This plate is the roof of a small racing quadcopter. It closes the frame and carries the video transmitter below and a soft fin above. Positions are x, y from the frame's centre, with y toward the tail.

- Four posts with M3 threads at (±14, ±26).
- Transmitter, 30 x 29 mm and 18.5 g, centred at (0, -4.3). It hangs on four M2 screws on a 20 mm square and needs cooling air.
- The fin uses the two front post screws and an M2 screw at (0, -12). Upside down, the craft puts 5 N on it.
- A nose cover begins at y = -29.8.
- A round antenna cup, 15 mm across and leaning back 45 degrees, passes through the plate's level on the centre line, from y = 33 aft.
- Low mass; knocks in crashes.
- 1,200 a year.

The plate is flat and lightly loaded, so I rout it from 2 mm phenolic laminate. That needs no dedicated tool, and the sheet doesn't conduct if a wire chafes on it.

The nose end is 35.2 mm wide to take the front posts and the fin. Between the screws the plate narrows to 20 mm, which saves mass and leaves 5 mm of the transmitter open to the air on each side. Ears 26 mm wide surround the M2 holes and keep 1.9 mm of material outside them. Two curved slits, 1 mm wide, let more air out above the transmitter.

The front edge stops at y = -29.6, just short of the nose cover. At the tail a notch starts at y = 31 to clear the antenna cup, and two prongs run alongside it to y = 42. Post holes are 3.2 mm and the small ones 2.2 mm, for free passage of M3 and M2. There are also two slanted slots of 9.5 x 4.6 mm ahead of the notch.

CAD program (CadQuery, mm):

```python
"""Top plate."""

import math

import cadquery as cq

PLATE_T = 2
POST_X, POST_Y = 14, 26
M3_CLEAR = 3.2
M2_CLEAR = 2.2
CORNERS = [(-1, -1), (1, -1), (1, 1), (-1, 1)]  # front right, front left, rear left, rear right
ROOF_FRONT = -29.6
TOP_HALF = [(17.6, ROOF_FRONT, 3.5), (17.6, -22.5, 3), (13, -18.5, 3), (13, -12, 2.5), (10, -9, 3), (10, 0, 3), (13, 3, 2.5), (13, 8.5, 2.5),
            (10, 11.5, 3), (10, 18, 3), (17.6, 23, 3), (17.6, 28.5, 3), (12, 32.5, 3), (11.6, 42, 1), (8.8, 42, 1), (8.3, 34.5, 4), (4, 31, 4)]
TIE_SLOT_X, TIE_SLOT_Y, TIE_SLOT_L, TIE_SLOT_W, TIE_SLOT_TURN = 5.7, 24.5, 9.5, 4.6, 65
ARC_SLOT_Y, ARC_SLOT_R, ARC_SLOT_W, ARC_SLOT_SPAN = 6, 6.3, 1, 140
FIN_SCREW_Y = -12
VIDEO_HOLES = 20
VIDEO_Y = -4.3


def outline(rows, thickness):
    """A plate with rounded corners from rows of x, y and radius."""
    body = cq.Workplane("XY").polyline([row[:2] for row in rows]).close().extrude(thickness)
    for x, y, radius in rows:
        body = body.edges(cq.selectors.NearestToPointSelector((x, y, thickness / 2))).fillet(radius)
    return body


def both_sides(half):
    return half + [(-x, *rest) for x, *rest in reversed(half)]


def four(x, y):
    return [(sx * x, sy * y) for sx, sy in CORNERS]


VIDEO_SCREWS = [(x, VIDEO_Y + y) for x, y in four(VIDEO_HOLES / 2, VIDEO_HOLES / 2)]


def arc_slot():
    """The cutter for the curved vent on the +x side of the video unit."""
    half_w = ARC_SLOT_W / 2
    inner, outer = ARC_SLOT_R - half_w, ARC_SLOT_R + half_w
    c = math.cos(math.radians(ARC_SLOT_SPAN / 2))
    s = math.sin(math.radians(ARC_SLOT_SPAN / 2))
    tip_x, tip_y = ARC_SLOT_R * c - half_w * s, ARC_SLOT_R * s + half_w * c
    return (
        cq.Workplane("XY", origin=(0, ARC_SLOT_Y, 0))
        .moveTo(outer * c, -outer * s)
        .threePointArc((outer, 0), (outer * c, outer * s))
        .threePointArc((tip_x, tip_y), (inner * c, inner * s))
        .threePointArc((inner, 0), (inner * c, -inner * s))
        .threePointArc((tip_x, -tip_y), (outer * c, -outer * s))
        .close()
        .extrude(PLATE_T)
    )


vents = True

plate = (
    outline(both_sides(TOP_HALF), PLATE_T)
    .faces(">Z")
    .workplane(origin=(0, 0, PLATE_T))
    .pushPoints(four(POST_X, POST_Y))
    .hole(M3_CLEAR)
    .pushPoints(VIDEO_SCREWS + [(0, FIN_SCREW_Y)])
    .hole(M2_CLEAR)
)
for side in (-1, 1):
    plate = (
        plate.pushPoints([(side * TIE_SLOT_X, TIE_SLOT_Y)])
        .slot2D(TIE_SLOT_L, TIE_SLOT_W, side * TIE_SLOT_TURN)
        .cutThruAll()
    )
if vents:
    vent = arc_slot()
    plate = plate.cut(vent).cut(vent.mirror("YZ"))

result = plate
```
